On a small sensor board, three insulated wires run side by side to their solder pads. When the board is swung by hand to aim it, the wires must stay flat, so that they do not flex at the solder. Design what holds them down.

The wires are 1.2 mm across and lie on the board's top at 1.4 mm pitch. The board is 1.6 mm thick and has two plated holes of 0.8 mm, 8.6 mm apart, one on each side of the wires. As the board swings, these holes pass over a fixed plate 1.4 mm below its underside, which nothing may touch. The part goes in after the wires are laid and is soldered with the rest. We use 10,000 a year, indoors.

A wire staple does this with no screw or tie. It is 0.6 mm copper, which bends easily and enters the 0.8 mm holes with 0.2 mm to spare; tin plating helps it take solder.

The underside of the bridge is 1.1 mm above the board. The wires are 1.2 mm thick, so it sinks 0.1 mm into their insulation and holds them without cutting through.

Three wires at 1.4 mm pitch are 4.0 mm wide. The corners are bent to 0.9 mm on the centreline, which leaves 6.8 mm of straight bridge, so no wire sits under a bend. The legs pass through the board and stand out 1.2 mm below it for the solder joint. That leaves 0.2 mm over the plate, so neither legs nor solder may stand out further.

CAD program (build123d, mm):

```python
"""Lead loop. The wire that holds a sensor's lead down; z = 0 is the sensor board's top."""

from build123d import *

TAIL_L = 2.8
LOOP_D = 0.6
LOOP_SPAN = 8.6
LOOP_H = 1.4
LOOP_R = 0.9

half = LOOP_SPAN / 2
with BuildPart() as loop:
    with BuildLine(Plane.XZ) as path:
        FilletPolyline((-half, -TAIL_L), (-half, LOOP_H), (half, LOOP_H), (half, -TAIL_L), radius=LOOP_R)
    with BuildSketch(Plane.XY.offset(-TAIL_L)), Locations((-half, 0)):
        Circle(LOOP_D / 2)
    sweep(path=path.line)

result = loop.part
```
